Each end housing of a belt axis has round openings above and below its pulley. Those without a drive need a lid against dust.

- Opening: 62 mm diameter, 3.5 mm deep, with a flat floor around a smaller bore
- A groove of 63.2 mm diameter runs round the foot of the opening, 1.85 mm high
- Flush with the housing's face
- Pressed in by hand; lifted out with a small screwdriver, many times over
- No load but its own hold, in any position, upside down included
- 1,200 a year

The groove offers an undercut, so the lid can snap in without screws. A soft TPE moulding suits that: it gives when pressed in, and its beads strip out of a plain two-part mould without slides.

The lid is a shallow cup of 61.7 mm, with a 1.5 mm top and a 1.4 mm skirt that stands on the opening's floor. Six beads of 20° each rise 0.5 mm to a diameter of 62.7 mm, which is 0.35 mm a side more than the opening. Their lead is gentle, 30° to the axis, for pressing in. Their back is at 45° and meets the groove's upper edge, so the lid is drawn down without play and still comes out when levered.

Midway between two beads, a notch 6 mm wide and 0.6 mm deep takes the screwdriver's blade.

The model, in OpenSCAD:

```openscad
// Opening cover.

$fn = 360;

opening_d = 62;
opening_depth = 3.5;
cover_t = 1.5;
cover_skirt = 1.4;
beads = 6;
bead_h = 0.5;
bead_arc = 20;
notch_w = 6;
notch_depth = 0.6;  // a blade in the notch lifts the cover

fillet_r = 0.5;
fillet_steps = 16;
eps = 0.01;

r = opening_d / 2 - 0.15;
h = opening_depth;
inside = opening_d - 0.3 - 2 * cover_skirt;
crest = -cover_t - bead_h;

module shell() {
    // the skirt's inner wall leans outwards to its rim
    lean = atan(0.1 / (h - cover_t));
    fillet_x = inside / 2 - 0.1 + fillet_r * tan(lean) - fillet_r / cos(lean);
    fillet_z = -cover_t - fillet_r;

    rotate_extrude()
        polygon(concat(
            [[0, 0], [r, 0], [r, 0.5 - h], [r - 0.3, -h], [inside / 2, -h]],
            [for (i = [0 : fillet_steps])
                let (a = lean + (90 - lean) * i / fillet_steps)
                [fillet_x + fillet_r * cos(a), fillet_z + fillet_r * sin(a)]],
            [[0, -cover_t]]
        ));
}

// a soft bead, with its back at 45 degrees and its lead at 30
module bead() {
    rotate_extrude(angle = bead_arc)
        polygon([
            [r - 0.5, -cover_t],
            [r - 0.5, 0.5 - h],
            [r, 0.5 - h],
            [r + bead_h, crest - 0.15],
            [r + bead_h, crest],
            [r, -cover_t]
        ]);
}

module opening_cover() {
    difference() {
        union() {
            shell();
            for (i = [0 : beads - 1])
                rotate([0, 0, 180 / beads - bead_arc / 2 + i * 360 / beads])
                    bead();
        }
        translate([r - notch_depth, -notch_w / 2, -h - eps])
            cube([notch_depth + 1, notch_w, h + 2 * eps]);
    }
}

opening_cover();
```
